- Barrel of a servo motor: holds the stator, joins front flange to rear shield and cover, sheds 90 W.
- Datum: axis and front joint face; z rearward, x right, y up seen from behind. Rear face z 177.
- Stator 71.95 mm diameter, inserted from the front, rear end at z 144. The rotor runs 0.5 mm inside it, centred by the end pieces.
- Front spigot 75.97 x 8 mm with O-ring; rear spigot 70.97 mm, reaching 4.5 mm in.
- Front screws M4 at (±36, ±25.5); rear M3 at (±33, ±20), (±29, ±29). Reach under 10 mm.
- Dowels 3 mm, 5 deep: front (25.5, −36), rear (−20, −33).
- Alongside the stator: 3 mm key pin, radius 35.9, 120°; lead tube 2.8 x 4.4 mm, radius 35.95, 300°, full length.
- Mounting-bolt heads, 10 mm, lie against the front flange at (±35.4, ±35.4).
- Cover: 80 mm square.
- 9.2 Nm; splashes; 6,000 yearly.

The outside, the bolt recesses and the two lengthwise channels can all share one section, so this is an extrusion in 6063-T6, which also carries heat well. It is sawn to 177 mm and bored.

The 80 mm square matches the cover. Recesses 10 mm deep clear the bolt heads by 0.36 mm. The profile comes with a 70 mm bore, leaving at least 0.5 mm a side to machine.

All seats are bored in one chucking, because the 0.5 mm rotor gap depends on their common axis: 76 mm for the flange, 72 mm for the stator, 71 mm for the shield. The change from 72 to 71 at z 144 is the stator's stop. Beside the stator the wall is 4 mm.

A 5 mm channel passes the lead tube and a 3.3 mm one takes the key. Lead-ins at the front seats help the O-ring and stator enter. Threads are 11 mm deep in front and 10 mm behind, so no screw bottoms.

The model, in build123d:

```python
"""Housing."""

from functools import cache
from math import radians, tan
from build123d import *

BODY_W = 80
FLANGE_T = 7
LEAD_IN = 0.5
FRONT_THREAD = 4
REAR_THREAD = 3
PITCH = {2.5: 0.45, 3: 0.5, 4: 0.7, 5: 0.8}
DRILL_POINT = 140
DOWEL_IN = 5
DOWEL_SEAT = 2.99
DOWEL_DRILL = 2.8
DOWEL_DRILLED = 6
HOUSING_L = 177
RECESS, SHOULDER_R, RECESS_R = 10, 3, 3.9
EXTRUDED_BORE = 70
FRONT_SEAT_D, FRONT_SEAT_L = 76, 9
STATOR_SEAT_D, REAR_SEAT_D = 72, 71
CHANNEL_ANGLE, CHANNEL_W, CHANNEL_TOP, CHANNEL_R = 300, 5, 37.6, 0.8  # for the brake's lead tube
KEY_CHANNEL_ANGLE, KEY_CHANNEL_W, KEY_CHANNEL_R = 120, 3.3, 1.5  # for the stator's key
FLANGE_SCREWS = (72, 51)
SHIELD_SCREWS = (66, 40)
COVER_SCREWS = (58, 58)
FLANGE_DOWEL, SHIELD_DOWEL = (25.5, -36), (-20, -33)
FRONT_TAP_DEPTH, REAR_TAP_DEPTH = 11, 10
STACK_END = 151


def slope(angle):
    return tan(radians(angle))


def corners(spacing):
    return [(sx * spacing[0] / 2, sy * spacing[1] / 2) for sx, sy in ((1, 1), (-1, 1), (-1, -1), (1, -1))]


def outline(points, plane=Plane.XY):
    """A closed sketch through points; a third number rounds that corner."""
    flat = [p[:2] for p in points]
    if sum(a[0] * b[1] - a[1] * b[0] for a, b in zip(flat, flat[1:] + flat[:1])) < 0:
        flat.reverse()
    with BuildSketch(plane) as sketch:
        Polygon(*flat, align=None)
        for x, y, r in (p for p in points if len(p) == 3):
            fillet(sketch.vertices().sort_by_distance((x, y, 0))[0], r)
    return sketch.sketch


def section(points):
    """The half section (radius, z) of a round piece."""
    return outline(points, Plane.XZ)


def drilled_depth(size, depth):
    """How deep the tap drill's full diameter goes under a thread of that depth."""
    return depth + 2.5 * PITCH[size]


@cache
def blind_hole(d, depth, drill, drilled):
    """A tapped or reamed hole along -z, with the drilled hole and its point below it."""
    with BuildPart() as hole:
        tip = drilled + drill / 2 / slope(DRILL_POINT / 2)
        revolve(section([(0, 0), (d / 2 + 0.2, 0), (d / 2, -0.2), (d / 2, -depth), (drill / 2, -depth), (drill / 2, -drilled), (0, -tip)]), Axis.Z)
    return hole.part


def tapped_hole(size, depth):
    return blind_hole(size, depth, size - PITCH[size], drilled_depth(size, depth))


def dowel_hole():
    return blind_hole(DOWEL_SEAT, DOWEL_IN, DOWEL_DRILL, DOWEL_DRILLED)


def housing_outline():
    """The extruded profile: a square with a rounded recess along each corner."""
    a, b = BODY_W / 2, BODY_W / 2 - RECESS
    corner = [(a, b, SHOULDER_R), (b, b, RECESS_R), (b, a, SHOULDER_R)]
    return [(x * c - y * s, x * s + y * c, r) for c, s in ((1, 0), (0, 1), (-1, 0), (0, -1)) for x, y, r in corner]


@cache
def housing_void():
    """The extruded bore with its two channels."""
    with BuildSketch() as void:
        Circle(EXTRUDED_BORE / 2)
        for angle, width, corner in ((CHANNEL_ANGLE, CHANNEL_W, CHANNEL_R), (KEY_CHANNEL_ANGLE, KEY_CHANNEL_W, KEY_CHANNEL_R)):
            with PolarLocations(CHANNEL_TOP - width, 1, angle):
                RectangleRounded(2 * width, width, corner)
    return void.sketch


def housing_bore_cut():
    """The bored line from the flange end: O-ring seat, stator seat, shoulder and shield seat."""
    a, b, c, shoulder = FRONT_SEAT_D / 2, STATOR_SEAT_D / 2, REAR_SEAT_D / 2, STACK_END - FLANGE_T
    return [(a + LEAD_IN, 0), (a, 3 * LEAD_IN), (a, FRONT_SEAT_L), (b + LEAD_IN, FRONT_SEAT_L), (b, FRONT_SEAT_L + 3 * LEAD_IN), (b, shoulder), (c, shoulder), (c, HOUSING_L)]


@cache
def make_housing():
    with BuildPart() as housing:
        extrude(outline(housing_outline()), HOUSING_L)
        extrude(housing_void(), HOUSING_L, mode=Mode.SUBTRACT)
        mouth = [(REAR_SEAT_D / 2, HOUSING_L - LEAD_IN), (REAR_SEAT_D / 2 + LEAD_IN, HOUSING_L)]
        revolve(section([(0, 0), *housing_bore_cut()[:-1], *mouth, (0, HOUSING_L)]), Axis.Z, mode=Mode.SUBTRACT)
        with Locations(*[Location((x, y, 0), (180, 0, 0)) for x, y in corners(FLANGE_SCREWS)]):
            add(tapped_hole(FRONT_THREAD, FRONT_TAP_DEPTH), mode=Mode.SUBTRACT)
        with Locations(Location((*FLANGE_DOWEL, 0), (180, 0, 0)), (*SHIELD_DOWEL, HOUSING_L)):
            add(dowel_hole(), mode=Mode.SUBTRACT)
        with Locations(*[(x, y, HOUSING_L) for x, y in corners(SHIELD_SCREWS) + corners(COVER_SCREWS)]):
            add(tapped_hole(REAR_THREAD, REAR_TAP_DEPTH), mode=Mode.SUBTRACT)
    return housing.part


result = make_housing()
```
